- Ends the opening cord on a gloved index fingertip.
- Datum: end of the finger's axis; x plus away from the hand, z toward the nail.
- The gloved finger has 8.1 mm radius at x = -15 and 7.5 mm at x = -7.5, then a round end of 7.5 mm radius.
- The end joint lies at x = -18 and must stay free.
- The 2 mm cord arrives along the finger at z = 10.1 and pulls back with up to 25 N. With the hand open it doesn't pull, and with the wrist raised as well it hangs slack. It ends in a knot that must be easy to reach and retie.
- An M2 set screw in a 3 mm insert presses on the cord at x = -5.5.
- This finger meets things first, and the piece must stay on after a knock.
- 20 a year.

The knot carries the load. It sits in a window at the front, 5.2 x 3.6 mm and 5.5 mm deep, where fingers and tweezers reach it. Behind it the cord's bore is 2.4 mm. About 13 mm² of wall is left round the bore for the knot to bear on, at 25/13 = 2 MPa. A 3 mm hole from above takes the insert, whose screw only keeps the knot seated.

A saddle over the nail, 16.6 mm wide at the rear and tapering forward, gives the bond its area. It starts at x = -15, clear of the joint.

A hook 10 mm wide and 2.5 mm thick runs round the fingertip and back underneath to x = -8. It holds the piece against the cord's pull if the bond lets go. The cord pulls 10.1 mm above the axis and tips the piece about the saddle's rear edge, 7.5 mm behind the centre of the finger's round end, so the hook must hold 25 x 10.1/7.5 = 34 N. At the fingertip this bends it with 34 x 8.75 = 298 Nmm; on 10 x 2.5²/6 = 10.4 mm³ that is 29 MPa, and sintered PA12 breaks at about 48 MPa. A hook 5 mm wide and 1.8 mm thick would come to 106 MPa and break. When the cord is slack, the hook alone would let the piece slide off forward. So the saddle has 1.5 mm holes through both sides at x = -12 and x = -7, z = 5.5, by which it is stitched to the glove as well as bonded.

PA12 is sintered with the piece on its side. The hook's curve then lies within the layers, where a knock can't split them apart.

The model, in FreeCAD:

```python
"""Index tip piece."""

import math

import FreeCAD as App
import Part
from FreeCAD import Vector

TIP_X, TIP_W, TIP_TOP, TIP_BLEND = (-15, 2.5), (12, 7.5), (14.4, 13.6), 0.4
TIP_CROWN = (0.6, 0.6)
SADDLE_W, SADDLE_Z, SADDLE_TOP, SADDLE_SWEEP = (16.6, 13.6), (3.3, 3.8), (11.8, 10.8), 40
TIP_CORD_Z, TIP_HOLE_X, TIP_HOLE_D = 10.1, -5.5, 3
TIP_WINDOW, TIP_WINDOW_Z = (5.2, 3.6, 5.5), 10.7  # wide, high, deep
TIP_BORE = 2.4
HOOK_W, HOOK_T, HOOK_END, HOOK_ROOT = 10, 2.5, -8, -5.5  # the finger backs it against a knock; it bears the cord's pull without the bond
STITCH_X, STITCH_Z, STITCH_D = (-12, -7), 5.5, 1.5
TIP_R, DOME_R = 8.1, 7.5
ALONG_X = Vector(1, 0, 0)


def line(a, b):
    return Part.LineSegment(a, b).toShape()


def arc(a, b, c):
    return Part.Arc(a, b, c).toShape()


def saddle_profile(x, wide, low, top):
    left, right = Vector(x, -wide / 2, low), Vector(x, wide / 2, low)
    return Part.Wire([arc(left, Vector(x, 0, top), right), line(right, left)])


def block_profile(x, wide, top, crown):
    """A crowned rectangle, its two upper corners rounded by TIP_BLEND."""
    half = wide / 2
    radius = (half**2 + crown**2) / (2 * crown)
    angle = math.asin((half - TIP_BLEND) / (radius - TIP_BLEND))
    blend_y = half - TIP_BLEND
    blend_z = top - radius + (radius - TIP_BLEND) * math.cos(angle)
    middle = (angle + math.pi / 2) / 2

    def corner(side):
        return (
            Vector(x, side * radius * math.sin(angle), top - radius + radius * math.cos(angle)),
            Vector(x, side * (blend_y + TIP_BLEND * math.sin(middle)), blend_z + TIP_BLEND * math.cos(middle)),
            Vector(x, side * half, blend_z),
        )

    l1, l2, l3 = corner(-1)
    r1, r2, r3 = corner(1)
    low_left, low_right = Vector(x, -half, DOME_R), Vector(x, half, DOME_R)
    return Part.Wire([
        arc(l1, Vector(x, 0, top), r1),
        arc(r1, r2, r3),
        line(r3, low_right),
        line(low_right, low_left),
        line(low_left, l3),
        arc(l3, l2, l1),
    ])


def hook_profile(y):
    """The hook's outline round the end of the finger, from its lower end to its root."""
    outer = DOME_R + HOOK_T
    r = TIP_R + (DOME_R - TIP_R) * (HOOK_END - TIP_X[0]) / (-DOME_R - TIP_X[0])
    step_x = HOOK_T - DOME_R / 2

    def on_arc(radius, x):
        return Vector(x, y, math.sqrt(radius**2 - (x + DOME_R)**2))

    diagonal = math.sqrt(0.5)
    end_in, end_out = Vector(HOOK_END, y, -r), Vector(HOOK_END, y, -r - HOOK_T)
    low_in, low_out = Vector(-DOME_R, y, -DOME_R), Vector(-DOME_R, y, -outer)
    front = Vector(HOOK_T, y, 0)
    front_top = Vector(HOOK_T, y, TIP_CORD_Z - 1)
    step_top = Vector(step_x, y, TIP_CORD_Z - 1)
    step_low = on_arc(outer, step_x)
    root_out, root_in = on_arc(outer, HOOK_ROOT), on_arc(DOME_R, HOOK_ROOT)
    return Part.Wire([
        line(end_in, end_out),
        line(end_out, low_out),
        arc(low_out, Vector(-DOME_R + outer * diagonal, y, -outer * diagonal), front),
        line(front, front_top),
        line(front_top, step_top),
        line(step_top, step_low),
        arc(step_low, on_arc(outer, (step_x + HOOK_ROOT) / 2), root_out),
        line(root_out, root_in),
        arc(root_in, Vector(0, y, 0), low_in),
        line(low_in, end_in),
    ])


length = TIP_X[1] - TIP_X[0]

# the saddle over the nail
saddle = Part.makeLoft([saddle_profile(*s) for s in zip(TIP_X, SADDLE_W, SADDLE_Z, SADDLE_TOP)], True, True)
# the block that holds the cord
block = Part.makeLoft([block_profile(*s) for s in zip(TIP_X, TIP_W, TIP_TOP, TIP_CROWN)], True, True)
tip = saddle.fuse(block).removeSplitter()

sweep = Part.makeBox(100, 100, 100, Vector(-50, -50, 0))
sweep.Placement = App.Placement(
    Vector(TIP_X[1], 0, TIP_CORD_Z - 0.5), App.Rotation(Vector(0, 1, 0), 90 + SADDLE_SWEEP)
)
tip = tip.cut(sweep)

slope = (TIP_R - DOME_R) / (-DOME_R - TIP_X[0])
tip = tip.cut(Part.makeCone(TIP_R, TIP_R - slope * length, length, Vector(TIP_X[0], 0, 0), ALONG_X))

# it reaches round the end of the finger
hook = Part.Face(hook_profile(-HOOK_W / 2)).extrude(Vector(0, HOOK_W, 0))
tip = tip.fuse(hook).removeSplitter()

tip = tip.cut(Part.makeCylinder(TIP_BORE / 2, 2 * length, Vector(-length, 0, TIP_CORD_Z), ALONG_X))

# the cord's end knot lies in this window and carries its load
wide, high, deep = TIP_WINDOW
window = Part.makeBox(deep, wide, high, Vector(TIP_X[1] - deep, -wide / 2, TIP_WINDOW_Z - high / 2))
window = window.makeFillet(0.9, [e for e in window.Edges if e.BoundBox.XLength > deep / 2])
tip = tip.cut(window)

# for an M2 heat-set insert; its screw keeps the knot seated
tip = tip.cut(Part.makeCylinder(TIP_HOLE_D / 2, TIP_TOP[0], Vector(TIP_HOLE_X, 0, TIP_CORD_Z)))

for x in STITCH_X:  # through both sides of the saddle, which is stitched to the glove here
    tip = tip.cut(
        Part.makeCylinder(STITCH_D / 2, 2 * SADDLE_W[0], Vector(x, -SADDLE_W[0], STITCH_Z), Vector(0, 1, 0))
    )

result = tip.removeSplitter()
Part.show(result)
```
